- Holds a shallow pool of milk at a steady level, between a tap above and a feed nozzle below.
- Datum: the flat top of the lid that carries it, which has a 12 mm hole in the middle.
- Nozzle: 11.9 mm spigot through the floor, and a collar of 18 mm that sits on the floor and stands 4.5 mm high.
- Float: 22 mm high, guided by three pips that reach radius 44.7 mm. It rests on the collar and rises about 21 mm, until it closes the tap's mouth at 48.4 mm.
- The milk normally stands some 39 mm above the datum and mustn't slop over.
- The tap's level pipe passes above, at 70 mm and higher.
- Float and chamber are washed daily.
- 1,500 are needed a year.

The float must slide without sticking, and must lift out for washing. That asks for a plain round cup with a smooth, straight wall and an open top. Its inner radius is 45.4 mm, 0.7 mm more than the pips reach.

The rim stands at 57.4 mm. That is 9 mm above the tap's mouth, so the stream enters inside the cup, and about 18 mm above the usual milk level. It is still well below the tap's pipe. The last 2 mm flare outward, which stiffens the edge and guides the float in.

The floor is flat, so it can be soldered to the lid over its whole face, with a 12 mm hole for the nozzle's spigot. A bend of 1.5 mm joins floor and wall and leaves no sharp corner for milk to settle in.

I draw or spin it from 0.6 mm stainless 304 and polish it. The milk's pressure is negligible, so the gauge only has to survive handling.

CAD program (FreeCAD, mm):

```python
"""Float chamber. The datum, the lid's top, lies at z = 304.6; LID_Z is the lid's underside."""

import math

import FreeCAD as App
import Part
from FreeCAD import Vector

SHEET = 0.6
LID_Z, CHAMBER_R, CHAMBER_TOP = 304, 46, 362

CHAMBER_FLOOR = LID_Z + 2 * SHEET
INSIDE_R = CHAMBER_R - SHEET
FLOOR_BEND, LIP_BEND = 1.5, 2  # inside radii

# the lip leans outwards from the wall
LIP_R = CHAMBER_R + 2
lean = math.atan2(LIP_R - INSIDE_R, 2)
across, up = math.cos(lean), math.sin(lean)

# centre of the bend between wall and lip
bend_r = INSIDE_R + LIP_BEND
bend_z = CHAMBER_TOP - 2 - LIP_BEND * math.tan(lean / 2)
outer_bend = LIP_BEND - SHEET

# directions from the bend centres to the middles of the arcs
floor_mid = Vector(math.sqrt(0.5), 0, -math.sqrt(0.5))
lip_mid = Vector(-math.cos(lean / 2), 0, math.sin(lean / 2))

floor_centre = Vector(INSIDE_R - FLOOR_BEND, 0, CHAMBER_FLOOR + FLOOR_BEND)
lip_centre = Vector(bend_r, 0, bend_z)

# inside
p1 = Vector(6, 0, CHAMBER_FLOOR)
p2 = Vector(INSIDE_R - FLOOR_BEND, 0, CHAMBER_FLOOR)
p3 = Vector(INSIDE_R, 0, CHAMBER_FLOOR + FLOOR_BEND)
p4 = Vector(INSIDE_R, 0, bend_z)
p5 = Vector(bend_r - LIP_BEND * across, 0, bend_z + LIP_BEND * up)
p6 = Vector(LIP_R, 0, CHAMBER_TOP)
# outside
p7 = Vector(LIP_R + SHEET * across, 0, CHAMBER_TOP - SHEET * up)
p8 = Vector(bend_r - outer_bend * across, 0, bend_z + outer_bend * up)
p9 = Vector(CHAMBER_R, 0, bend_z)
p10 = Vector(CHAMBER_R, 0, CHAMBER_FLOOR + FLOOR_BEND)
p11 = Vector(INSIDE_R - FLOOR_BEND, 0, CHAMBER_FLOOR - SHEET)
p12 = Vector(6, 0, CHAMBER_FLOOR - SHEET)

profile = Part.Wire([
    Part.LineSegment(p1, p2).toShape(),
    Part.Arc(p2, floor_centre + floor_mid * FLOOR_BEND, p3).toShape(),
    Part.LineSegment(p3, p4).toShape(),
    Part.Arc(p4, lip_centre + lip_mid * LIP_BEND, p5).toShape(),
    Part.LineSegment(p5, p6).toShape(),
    Part.LineSegment(p6, p7).toShape(),
    Part.LineSegment(p7, p8).toShape(),
    Part.Arc(p8, lip_centre + lip_mid * outer_bend, p9).toShape(),
    Part.LineSegment(p9, p10).toShape(),
    Part.Arc(p10, floor_centre + floor_mid * (FLOOR_BEND + SHEET), p11).toShape(),
    Part.LineSegment(p11, p12).toShape(),
    Part.LineSegment(p12, p1).toShape(),
])

result = Part.Face(profile).revolve(Vector(0, 0, 0), Vector(0, 0, 1), 360)
Part.show(result)
```
